- Holds the moving end of a cable carrier above a beam and leads the cables down to a carriage. 20 are needed a year.
- Datum: carrier's centreline x 0, beam's mid-height y 0.
- Carriage end face: M5 threads at x 81, y 101 and x 87, y 88; the face ends at y 110.
- Carrier flange: 98 × 44 mm, centred at x 0, y 341, with M4 screws at 85 × 32. Seven cables, with plugs up to 18 mm across, pass through its 74.8 × 28 mm opening.
- A cable tray on the beam reaches x 66, up to y 135.
- The beam's front face is at x 70, up to y 110, and carries a scale tape 0.4 mm thick.
- Guide blocks stand out 5 mm from the carriage's end face, up to y 79.5.
- Another mast passes in front at x 140, y 133 to 177, and comes about 8 mm nearer when its buffers are pressed.
- Cables are tied along the part. It also carries a socket (two M3, 16 apart, at y 145) and two M4 earth screws (y 250 and 268).
- Pull along the travel: 25 N at the flange.
- Clean, dry air.

The carriage's threads lie to one side of the carrier, so the mast is an upright with a head that reaches back over the beam. It is milled from 12 mm thick 6061-T6. The upright starts at x 72, which clears the tray by 6 mm and the beam's scale tape by 1.6 mm. Its foot at y 81 stays 1.5 mm above the guide blocks, and its front at x 126 keeps about 6 mm from the other mast at its nearest.

An oval window of 74.8 × 28 mm in the head matches the flange's opening, so cables pass through with their plugs on. Four M4 threads surround it.

A 17 mm slot splits the upright into two legs of 18.5 mm. Ties go through it and around the front leg; the rear leg has the threads for the socket and earth screws.

The 25 N act about 230 mm above the carriage. Across both legs that is about 6.5 N/mm² in bending. The two M5 heads are sunk 5.5 mm, which leaves 6.5 mm of plate under them.

CAD program (CadQuery, mm):

```python
"""X mast."""

import math
import cadquery as cq

PITCH = {3: 0.5, 4: 0.7, 5: 0.8, 6: 1, 8: 1.25, 10: 1.5}
TAP_DRILL = {3: 2.5, 4: 3.3, 5: 4.2, 6: 5, 8: 6.8, 10: 8.5}
CLEARANCE = {3: 3.4, 4: 4.5, 5: 5.5, 6: 6.6, 8: 9, 10: 11}
COUNTERBORE = {3: 6.5, 4: 8, 5: 10, 6: 11, 8: 15, 10: 18}
BASE_T = 50
COLUMN_X = 150
COLUMN_H = 350
BEAM_H, BEAM_D = 220, 140
BEAM_Z, BEAM_FACE = BASE_T + COLUMN_H + BEAM_H / 2, COLUMN_X + BEAM_D / 2
X_CARRIAGE = dict(mast_holes=[(101, 11), (88, 17)])
TUBE = (80, 40)
TUBE_RIB_H = 3.5
TUBE_SIDE_RIB_H = 0.1
TUBE_WALL = 2.5
TUBE_ROOT = (TUBE[0] - 2 * TUBE_SIDE_RIB_H, TUBE[1] - 2 * TUBE_RIB_H)
END_FLANGE = (98, 44, 60)
END_HOLES = (85, 32)
X_UPPER_RUN = 851
MAST_T, MAST_SLOT, MAST_SINK, X_MAST_LEGS, X_MAST_FOOT, X_MAST_KNEE = 12, 17, 5.5, (72, 126), 81, 51
X_LEG_W = (X_MAST_LEGS[1] - X_MAST_LEGS[0] - MAST_SLOT) / 2
X_MAST_BEVELS = (20, 27)
EARTH_ZS = (778, 760)
HEAD_SOCKET_HOLES = 16
X_HEAD_SOCKET_Z = 655  # the socket's height on the machine, 145 above the beam's mid-height


def tapped(plate, points, size, depth):
    """A blind thread, drilled three pitches deeper."""
    plate = plate.pushPoints(points).circle(size / 2).cutBlind(depth)
    return plate.pushPoints(points).circle(TAP_DRILL[size] / 2).cutBlind(depth + 3 * PITCH[size])


def span(width, middle=0):
    return middle - width / 2, middle + width / 2


def bore_of_tube():
    return tuple(size - 2 * TUBE_WALL for size in TUBE_ROOT)


(rear, front), (low, high), tail = X_MAST_LEGS, span(END_FLANGE[1], X_UPPER_RUN - BEAM_Z), -END_FLANGE[0] / 2
knee, middle, (heel, throat) = high - X_MAST_KNEE, (rear + front) / 2, X_MAST_BEVELS
hollow = [(rear - throat, low), (rear, low - throat)]
corners = [(rear, X_MAST_FOOT), (front - heel, X_MAST_FOOT), (front, X_MAST_FOOT + heel), (front, knee), (front - X_MAST_KNEE, high), (tail, high), (tail, low), *hollow]
slot = [(middle, X_MAST_FOOT + 40), (middle, knee - 10), (middle - 35, knee + 25)]
flange_y = X_UPPER_RUN - BEAM_Z
rear_leg = rear + X_LEG_W / 2

plate = cq.Workplane("XY").polyline(corners).close().extrude(MAST_T)
hollow_edges = [cq.selectors.NearestToPointSelector((x, y, MAST_T / 2)) for x, y in hollow]
plate = plate.edges(hollow_edges[0] + hollow_edges[1]).fillet(8)

for a, b in zip(slot, slot[1:]):
    angle = math.degrees(math.atan2(b[1] - a[1], b[0] - a[0]))
    plate = (
        plate.pushPoints([((a[0] + b[0]) / 2, (a[1] + b[1]) / 2)])
        .slot2D(math.dist(a, b) + MAST_SLOT, MAST_SLOT, angle)
        .cutBlind(MAST_T)
    )

# the cables pass through a window in the head
plate = plate.pushPoints([(0, flange_y)]).slot2D(*bore_of_tube()).cutBlind(MAST_T)

flange_holes = [(x, y) for x in span(END_HOLES[0]) for y in span(END_HOLES[1], flange_y)]
plate = plate.pushPoints(flange_holes).circle(4 / 2).cutBlind(MAST_T)

seats = [(BEAM_FACE - COLUMN_X + z, y) for y, z in X_CARRIAGE["mast_holes"]]
plate = plate.pushPoints(seats).circle(CLEARANCE[5] / 2).cutBlind(MAST_T)
plate = plate.pushPoints(seats).circle(COUNTERBORE[5] / 2).cutBlind(MAST_SINK)

plate = tapped(plate, [(rear_leg, z - BEAM_Z) for z in EARTH_ZS], 4, 7.8)
plate = tapped(plate, [(rear_leg, y) for y in span(HEAD_SOCKET_HOLES, X_HEAD_SOCKET_Z - BEAM_Z)], 3, 8)

result = plate
```
